Laboratory staff press the top of a pipette's plunger with the thumb several hundred times a day, with about 24 N each time and up to 40 N in rough use. The surface they press closes a plunger sleeve of Ø14.1 mm outside and Ø11.9 inside; measured down from the sleeve's rim, an inner bead narrows the mouth to Ø11.4 between 0.7 and 1.0 mm, and the space ends at 5.8 mm. It is wiped with 70% ethanol, must stay on without glue, and is needed 20,000 times a year.

The thumb needs more area than the sleeve offers, so the cap flares from Ø14.1 at the rim to Ø19.2, about 1.85 times the area. Its top is slightly domed, 1.5 mm higher in the middle than at the edge, and 2.3 mm thick there.

It is injection moulded in PP, which withstands ethanol and is elastic enough to snap in. A hollow spigot reaches 3.2 mm into the sleeve. Its barb is Ø11.9 and has to pass the Ø11.4 bead, 0.25 mm a side; the hollow leaves a wall of about 0.9 mm that can give. The spigot's end tapers to Ø11.1 to lead it in, and above the barb the neck is Ø11.3, so it sits in the bead without strain.

The thumb's force does not go through the snap. The cap's shoulder rests on the sleeve's rim: 40 N over 44 mm² is 0.9 MPa.

The part in CadQuery (millimetres):

```python
"""Button cap."""

import cadquery as cq

PLUNGER_D = 14
CAP_D = 19.2
CAP_RIM = 4
CAP_SPIGOT_D = 11.3

r, rim, spigot = PLUNGER_D / 2 + 0.05, CAP_D / 2, CAP_SPIGOT_D / 2
cap = (
    cq.Workplane("XZ")
    .moveTo(0, 3.8)
    .lineTo(0, 6.1)
    .lineTo(1, 6.1)
    .tangentArcPoint((rim - 0.1, 4.6), relative=False)
    .lineTo(rim, CAP_RIM)
    .threePointArc((r + 0.8, 2.1), (r, 0))
    # barbed spigot
    .lineTo(spigot, 0)
    .lineTo(spigot, -0.95)
    .lineTo(spigot + 0.3, -1.5)
    .lineTo(spigot + 0.3, -1.9)
    .lineTo(spigot - 0.1, -3.2)
    .lineTo(4.8, -3.2)
    .lineTo(4.65, 3.8)
    .close()
    .revolve(360, (0, 0, 0), (0, 1, 0))
)

result = cap
```
